- Carries the rear of a 142 g robot car on a free-rolling steel ball, and meets the wall first when the car backs into one.
- Datum: midway between its two fixing pins, on the underside of the car's frame.
- Fixing: upright 4.8 mm brick pins at 8 mm left and right, reaching 8 mm down, each with a 5.9 mm collar that stands 0.9 mm below the frame, and a 5.3 mm lip at its end.
- Ball: 16 mm, 17 g, centre 24 mm behind and 15.3 mm below the datum. It is pushed in by hand, must not fall out when the car is lifted, and comes out for cleaning.
- Floor: 23.3 mm below the datum, with mat edges of 2 mm.
- Servo cases stand 4.05 mm ahead of the pin line; only their lugs, from 18.4 mm out to each side, reach 3.9 mm behind it. To the rear there is room for 44 mm.
- Loads: 0.34 N on the ball, about 2 N against a wall. The car should turn square to the wall.
- Indoor dust and lint; 20,000 a year.

The ball must slide in its seat and snap past an edge, so I choose acetal, which is slippery and springy, and mould it by injection.

A T-shaped bar reaches from the two pins to a cage of four claws, each 5 mm wide at its root and 1.4 mm thick. Their barbs leave a 15.2 mm opening, so each claw bends 0.4 mm as the ball passes. Over 10.2 mm of length that is 1.5 × 1.4 × 0.4 / 10.2² = 0.8% strain. The ball bears on a 3 mm flat in the middle of a shallow dish.

Windows in the roof above the barbs let the mould form them without slides. Windows and claw sides lean 3° where the mould halves shut on each other.

The claws end 3.8 mm above the floor, clear of a mat edge. A flat bumper, 24 mm wide, stands behind the cage to square the car.

The part in build123d (millimetres):

```python
"""Castor. The origin is midway between the pins at half the bar's thickness, 4.1 below the datum under the frame; y points to the rear and z up."""

from math import radians, tan
from build123d import *

PITCH = 8.0
BEAM_W, BEAM_T = 7.4, 7.8
HOLE_D, RECESS_D, RECESS_FLOOR_D, RECESS_H = 4.85, 6.2, 6.0, 0.8
POCKET_H = 3.0
POCKET_W = 5.2  # leaves a wall of about 1.35 beside each pocket
LEAD_IN = 0.2
DRAFT = 0.6
SLOPE = tan(radians(DRAFT))
TYRE_D = 30.4
BALL_D, BALL_PLAY = 16.0, 0.25
CASTOR_HOLES, CASTOR_W, CASTOR_R, CASTOR_REACH = [(PITCH, 0), (-PITCH, 0)], 7.9, 1.5, 3 * PITCH
CAGE_WALL, CLAW_W, CLAW_WINDOW_R = 1.4, 5.0, 4.5
SHUT_OFF = 3  # windows and claws' sides lean as one, where the mould's halves shut on each other
CLAW_WINDOW_W = CLAW_W + 2 * BEAM_T * tan(radians(SHUT_OFF))
BUMPER_L, BUMPER_T, BUMPER_AT, BUMPER_NECK = 3 * PITCH, 1.8, 9.1, 15.0  # squares the car to a wall that it backs into
SEAT_D, DISH_D = 3.0, 7.6  # the ball bears on the floor of a shallow dish
BARB, BARB_AT, BARB_RAMP, BARB_LAND, BARB_LEAD = 0.4, 2.9, 1.4, 0.3, 1.0
AXLE_Z = TYRE_D / 2
FRAME_Z = AXLE_Z + 1.5 * PITCH
CASTOR_AT = Vector(0, 2 * PITCH, FRAME_Z - PITCH)  # under the rear rail
BALL_Z, SEAT_Z = BALL_D / 2 - CASTOR_AT.Z, BALL_D - CASTOR_AT.Z  # the ball's middle and top, in the castor


def beam_outline(*runs, width=BEAM_W):
    """Round-ended bars, each from one hole to another."""
    with BuildSketch() as sketch:
        for a, b in runs:
            with Locations(((a[0] + b[0]) / 2, (a[1] + b[1]) / 2)):
                SlotCenterToCenter(abs(b[0] - a[0]) + abs(b[1] - a[1]), width, rotation=0 if a[1] == b[1] else 90)
    return sketch.sketch


def circles(spots, d):
    with BuildSketch() as sketch:
        with Locations(*spots):
            Circle(d / 2)
    return sketch.sketch


def rectangles(spots, w, h):
    with BuildSketch() as sketch:
        with Locations(*spots):
            Rectangle(w, h)
    return sketch.sketch


def level(z):
    return Plane.XY.offset(z)


def pin_holes(spots, middle=Plane.XY, thickness=BEAM_T, one_sided=False):
    """Brick pin holes: a drafted bore with a lead-in, and a recess for the pin's collar or lip at both mouths, or at the outer one only."""
    top, floor, r = thickness / 2, thickness / 2 - RECESS_H, HOLE_D / 2
    bore = r + (floor - LEAD_IN) * SLOPE
    mouth = [(bore, floor - LEAD_IN), (bore + LEAD_IN, floor), (RECESS_FLOOR_D / 2, floor), (RECESS_D / 2, top), (RECESS_D / 2, top + 0.1), (0, top + 0.1)]
    far = [(0, -top), (r - top * SLOPE, -top)] if one_sided else [*[(x, -z) for x, z in reversed(mouth)], (r, 0)]
    section = turned([*far, *mouth], Plane(middle.origin, middle.x_dir, -middle.y_dir))
    hole = Solid.revolve(section.face(), 360, Axis(middle.origin, middle.z_dir))
    add([Pos(middle.x_dir * x + middle.y_dir * y) * hole for x, y in spots], mode=Mode.SUBTRACT)


def turned(points, plane=Plane.XZ):
    """A half section (radius, height) to revolve."""
    with BuildSketch() as sketch:
        Polygon(*points, align=None)
    return plane * sketch.sketch


def cage_bore(z):
    return BALL_D / 2 + BALL_PLAY + (z - BALL_Z) * SLOPE


def cage_outside(z):
    return cage_bore(0) + CAGE_WALL - abs(z) * SLOPE


def cage_room():
    """The pocket over the cage's roof, and a window through the roof down to each barb; about the ball's upright axis."""
    top, crest = BEAM_T / 2, BALL_Z - BARB_AT
    with BuildPart() as room:
        with BuildSketch(level(top)):
            with PolarLocations(CLAW_WINDOW_R, 4):
                Rectangle(BALL_D / 2, CLAW_WINDOW_W, align=(Align.MIN, Align.CENTER))
        extrude(amount=crest - top, taper=SHUT_OFF)
        extrude(level(SEAT_Z + CAGE_WALL) * circles([(0, 0)], 2 * BALL_D), amount=BEAM_T)
        revolve(turned([(0, top), *[(cage_bore(z), z) for z in (top, crest + BARB_RAMP)], (BALL_D / 2 - BARB, crest), (0, crest)]), Axis.Z, mode=Mode.INTERSECT)
    return room.part


def claws():
    top, barb = BEAM_T / 2, BALL_D / 2 - BARB
    foot = BALL_Z - BARB_AT - BARB_LAND - BARB_LEAD
    with BuildPart() as skirt:
        revolve(turned([(barb, -top), *[(cage_outside(z), z) for z in (-top, foot)], (BALL_D / 2 + BALL_PLAY, foot), (barb, foot + BARB_LEAD)]), Axis.Z)
        with BuildSketch(level(-top)):  # the gaps between them
            Circle(BALL_D)
            for turn in (0, 90):
                Rectangle(3 * BALL_D, CLAW_W, rotation=turn, mode=Mode.SUBTRACT)
        extrude(amount=-BALL_D, taper=-SHUT_OFF, mode=Mode.SUBTRACT)
    return skirt.part


def castor_tee(width):
    """The bar between the two pins, and the stem to the ball."""
    with BuildSketch() as tee:
        add(beam_outline(CASTOR_HOLES, ((0, 0), (0, CASTOR_REACH)), width=width))
        fillet(tee.vertices().sort_by_distance((0, width / 2, 0))[:2], CASTOR_R + (CASTOR_W - width) / 2)
    return tee.sketch


over_ball = Pos(0, CASTOR_REACH)
ring = over_ball * circles([(0, 0)], 2 * cage_outside(0))
with BuildSketch() as bumper:
    with Locations((0, CASTOR_REACH + BUMPER_AT)):
        SlotOverall(BUMPER_L, BUMPER_T)
with BuildSketch() as pocket:  # the T is cored out from both faces to a middle web
    add(castor_tee(POCKET_W))
    add(ring + circles(CASTOR_HOLES, CASTOR_W), mode=Mode.SUBTRACT)
with BuildPart() as castor:
    for outline in (castor_tee(CASTOR_W), ring, bumper.sketch, over_ball * rectangles([(0, BUMPER_AT / 2)], BUMPER_NECK, BUMPER_AT)):
        extrude(outline, amount=BEAM_T / 2, both=True, taper=DRAFT)
    add(over_ball * claws())
    add(over_ball * cage_room(), mode=Mode.SUBTRACT)
    revolve(over_ball * turned([(0, -BEAM_T / 2), (DISH_D / 2, -BEAM_T / 2), (SEAT_D / 2, SEAT_Z), (0, SEAT_Z)]), Axis((0, CASTOR_REACH, 0), (0, 0, 1)), mode=Mode.SUBTRACT)
    pin_holes(CASTOR_HOLES)
    for s in (-1, 1):
        extrude(level(s * BEAM_T / 2) * pocket.sketch, amount=POCKET_H, dir=(0, 0, -s), taper=DRAFT, mode=Mode.SUBTRACT)

result = castor.part
```
